If the lift actuator of a wheel carrier overruns, something must catch the carrier softly before metal meets metal. That is this part's only job.

It sits round a 15.96 mm steel rod that moves with the carrier. With the carrier down, the carrier's shoulder is at 206 mm and the underside of a fixed aluminium block is at 267 mm. The normal stroke is 25.15 mm upward; contact should come within 1 mm after that. The block has a 20 mm hole for the rod's bush, opened to 21 mm at its mouth. A fixed plate lies 14 mm from the rod's axis.

An overrun can press with 850 N on each rod. The part must stay in place by itself on a rod that is already mounted. 8,000 a year.

The space between shoulder and block is 61 mm. A sleeve 35 mm long leaves 26 mm, so it touches 0.85 mm after the normal stroke.

I turn it from acetal, which cushions the hit, does not score the rod and grips it without a fastener. The bore is 15.9 mm, 0.06 mm under the rod. A 0.8 mm chamfer in one end starts it on the rod.

The outside is 22 mm, which leaves 3 mm to the plate. It has to be larger than the 21 mm mouth of the block's hole, or the sleeve would enter it. The bearing ring is therefore only 0.5 mm wide: π/4 × (22² - 21²) = 34 mm². At 850 N that is 25 MPa, acceptable for a rare overrun, but not for a stop that is hit on every stroke.

CAD program (build123d, mm):

```python
"""Stop sleeve. Meets the lower guide block if the carrier is pushed past its stroke.
z = 0 is its lower end, which stands on the carrier's shoulder at 206; Z points up."""

import math
from build123d import *

ROD_D = 16
ROD_SCREWS = (167.5, 197)
CRADLE_V = (ROD_SCREWS[0] - 9, ROD_SCREWS[1] + 9)
ROLLER_ARM = 76
SWING = 48
BLOCK_SIZE = (48, 40, 28)
BLOCK_V = (287, 415)
OVERRUN = 1  # the sleeve meets the block this far beyond the stroke, rounded to 25


def wheel_lift(angle):
    return ROLLER_ARM * (1 - math.cos(math.radians(angle)))


LIFT = wheel_lift(SWING)
SLEEVE_D, SLEEVE_BORE, SLEEVE_LEAD = 22, ROD_D - 0.1, 0.8  # a push fit on the rod
SLEEVE_LENGTH = BLOCK_V[0] - BLOCK_SIZE[1] / 2 - CRADLE_V[1] - round(LIFT) - OVERRUN


def rounded_corner(before, at, after, radius=0):
    """Start, middle and end of the arc that rounds a corner."""
    back, ahead = (before - at).normalized(), (after - at).normalized()
    half = math.acos(max(-1, min(1, back.dot(ahead)))) / 2
    reach = radius / math.tan(half)
    middle = at + (back + ahead).normalized() * (radius / math.sin(half) - radius) if radius else None
    return at + back * reach, middle, at + ahead * reach


def outline(corners):
    """A face through corners (x, y) or (x, y, radius)."""
    points = [Vector(c[0], c[1]) for c in corners]
    if sum(a.cross(b).Z for a, b in zip(points, points[1:] + points[:1])) < 0:
        return outline(corners[::-1])
    ends = [rounded_corner(points[k - 1], points[k], points[(k + 1) % len(points)], *corner[2:]) for k, corner in enumerate(corners)]
    edges = []
    for (first, middle, last), following in zip(ends, ends[1:] + ends[:1]):
        if middle is not None:
            edges.append(Edge.make_three_point_arc(first, middle, last))
        if (following[0] - last).length > 1e-5:
            edges.append(Edge.make_line(last, following[0]))
    return Face(Wire(edges))


def turned(profile, mode=Mode.ADD):
    """Revolves a profile of (radius, z) about Z."""
    revolve(Plane.XZ * outline(profile), Axis.Z, mode=mode)


r, inner = SLEEVE_D / 2, SLEEVE_BORE / 2
with BuildPart() as part:
    turned([(inner + SLEEVE_LEAD, 0), (r, 0), (r, SLEEVE_LENGTH), (inner, SLEEVE_LENGTH), (inner, SLEEVE_LEAD)])

result = part.part
```
